Closing the bottom of a kiosk's sheet-steel pedestal, this part ties it to the base plate and carries the mains and network entries at the rear. The pedestal's shell is 1.5 mm thick, 550 mm wide and 280 deep outside, with 50 mm chamfers at the front corners; its back is open over 460.4 mm at the bottom, and the rear door's lower edge hangs 93 mm up. From the middle of the shell's front edge, M8 screws pass at x = 70 and 240, y = ±245, and M10 floor anchors at x = 40 and 220, y = ±185; a front anchor pulls with up to 280 N. The entries are an inlet with a 47 x 27 mm body and two M3 screws 40 mm apart, a cable grommet for a 25 mm hole, and four M4 earth studs. It is used indoors, and 200 are needed a year.

One piece can be both floor and sill: 2 mm DC01, laser cut, with a single flange folded up 90 mm at the rear. The flange fills the shell's open back, 460 mm wide with 0.2 mm at each end, and stops 3 mm under the door.

Along the front, chamfers and sides, the flat outline follows the shell 1.7 mm inside its outer face. That is the wall plus a 0.2 mm gap, close enough to weld. Beside the flange it stops 6 mm inside, short of the bend, and the 4.5 mm gap to the shell's rear returns stays unwelded. The floor is coated together with the pedestal, but with each earth stud and a 10 mm pad round it on the flange's inner face masked, as powder would insulate the earth connection.

All entries sit on one line 48 mm up the flange, well clear of the bend: a 47.6 x 27.6 mm window for the inlet with 4.2 mm holes for M3 clinch nuts above and below it, the 25 mm grommet hole, and four 4 mm holes for pressed-in earth studs. In the floor, 9 mm holes clear the M8 screws and 12 mm holes the anchors.

The model, in CadQuery:

```python
"""Pedestal floor."""

import cadquery as cq

SHEET, PLATE = 1.5, 2  # shells; end plates
FIT = 0.2
WIDTH, DEPTH = 550, 280
M8_CLEAR = 9
CLINCH_HOLE = {3: 4.2, 4: 5.4, 6: 8.7}
STUD_D, GROMMET_HOLE = 4, 25
BASE_BOLTS = [(x, y) for x in (70, 240) for y in (-245, 245)]  # M8, tapped in the base plate
ANCHORS, ANCHOR_HOLE = [(x, y) for x in (40, 220) for y in (-185, 185)], 12
CHAMFER = 50
DOORWAY_W = 450
SILL = 90
RAIL_W = DOORWAY_W + 10  # the sill, between the shell's returns
SERVICE_Z, INLET_Y, NETWORK_Y, EARTH_YS = 48, 60, -120, (110, 140, 170, 200)  # along the sill
INLET_W = 47
INLET_H = 27
INLET_PITCH = 40
FLOOR = cq.Workplane("XY")
REAR = cq.Workplane("YZ", origin=(DEPTH, 0, 0))


def mirrored(half):
    return half + [(x, -y) for x, y in reversed(half)]


def end_plate(flange):
    """Closes the bottom of the pedestal; its rear flange is the doorway's sill."""
    inset, rear = SHEET + FIT, DEPTH - 3 * PLATE
    plate = (
        cq.Workplane("XY")
        .polyline(mirrored([(rear + inset, WIDTH / 2), (CHAMFER, WIDTH / 2), (0, WIDTH / 2 - CHAMFER)]))
        .close()
        .offset2D(-inset, "intersection")
        .extrude(PLATE)
        .edges("|Z")
        .fillet(PLATE)
    )
    rail = (
        cq.Workplane("XZ")
        .moveTo(rear, 0)
        .lineTo(DEPTH - 2 * PLATE, 0)
        .tangentArcPoint((DEPTH, 2 * PLATE), relative=False)
        .lineTo(DEPTH, flange)
        .lineTo(DEPTH - PLATE, flange)
        .lineTo(DEPTH - PLATE, 2 * PLATE)
        .tangentArcPoint((DEPTH - 2 * PLATE, PLATE), relative=False)
        .lineTo(rear, PLATE)
        .close()
        .extrude(RAIL_W / 2, both=True)
    )
    return plate.union(rail)


inlet = (
    cq.Workplane("YZ", origin=(DEPTH, INLET_Y, SERVICE_Z))
    .rect(INLET_W + 0.6, INLET_H + 0.6)
    .extrude(-PLATE)
    .edges("|X")
    .fillet(1)
)

result = (
    end_plate(SILL)
    .copyWorkplane(FLOOR)
    .pushPoints(BASE_BOLTS)
    .circle(M8_CLEAR / 2)
    .cutBlind(PLATE)
    .copyWorkplane(FLOOR)
    .pushPoints(ANCHORS)
    .circle(ANCHOR_HOLE / 2)
    .cutBlind(PLATE)
    .cut(inlet)
    .copyWorkplane(REAR)
    .pushPoints([(INLET_Y, SERVICE_Z + side * INLET_PITCH / 2) for side in (-1, 1)])
    .circle(CLINCH_HOLE[3] / 2)
    .cutBlind(-PLATE)
    .copyWorkplane(REAR)
    .pushPoints([(NETWORK_Y, SERVICE_Z)])
    .circle(GROMMET_HOLE / 2)
    .cutBlind(-PLATE)
    .copyWorkplane(REAR)
    .pushPoints([(y, SERVICE_Z) for y in EARTH_YS])
    .circle(STUD_D / 2)
    .cutBlind(-PLATE)
)
```
